One piece is to carry a spray drone's pump, flow meter and manifold below a level crossbar. Datum: crossbar's axis, x along it, y up; mm.

1. Two clamps grip the bar. Their flat rear faces stand 11 behind its axis, with M3 screws at (±33, ±13).
2. Pump, in front: M3 threads in its foot at (±31, −27) and (±31, −80). It weighs 0.36 kg, with its centre 30 in front of the foot. The foot is hollow in the middle.
3. Behind: manifold, M3 threads at (±11, −55); flow meter, M3 threads at (±11, −104).
4. A tank wall stands 11 behind the clamps' faces, and the clamps' nuts and screw ends need 6 of that. From 20 below the bar's axis down, the wall slopes back at 43° to the level, clear of the manifold and flow meter.
5. Landing gives 5 g. The pump shakes at 1,800 rpm.
6. Wet, with chemicals. Yearly need: 100.

All the faces that meet this part are parallel, so a flat plate does the job, with the pump in front and the fittings behind. I cut it from 2 mm 5052 sheet by laser; with the nuts and screw ends it takes 8 of the 11 mm in front of the tank.

The worst bending is at the lower clamp screws. At 5 g the pump weighs 17.7 N, and 30 mm in front of the plate that makes 0.53 N m. Across 84 mm less two holes, 2 mm thick, this is about 10 MPa, which leaves room for the shaking.

The plate is 84 mm wide and 132 mm long, from 18 mm above the bar's axis to 114 mm below, with 6 mm corners. All twelve holes are 3.4 mm. The middle four take screws from the front; the heads of the manifold's two lie in the pump's hollow foot.

The part in build123d (millimetres):

```python
"""Pump plate. Its front face lies on z = 0, 11 mm behind the crossbar's axis; z runs forward."""

from build123d import *

SIDES = (1, -1)
CLEAR = {3: 3.4, 4: 4.5}
BAR_D = 14
CLIP_SCREW = BAR_D / 2 + 6
PLATE_W = 84
PLATE_L = 132
PUMP_PLATE_T = 2
PUMP_SADDLES = [s * 33 for s in SIDES]
PUMP_SCREWS = [(s * 31, z) for s in SIDES for z in (-27, -80)]
MANIFOLD_Z = -55
METER_Z = -104
REAR_SCREWS = [(s * 11, z) for s in SIDES for z in (MANIFOLD_Z, METER_Z)]
PLATE_TOP = CLIP_SCREW + 5
PUMP_PLATE_HOLES = [(x, s * CLIP_SCREW) for x in PUMP_SADDLES for s in SIDES] + PUMP_SCREWS + REAR_SCREWS

with BuildPart() as plate:
    with BuildSketch():
        with Locations((0, PLATE_TOP)):
            RectangleRounded(PLATE_W, PLATE_L, 6, align=(Align.CENTER, Align.MAX))
    extrude(amount=-PUMP_PLATE_T)
    with Locations(*PUMP_PLATE_HOLES):
        Hole(CLEAR[3] / 2)

result = plate.part
```
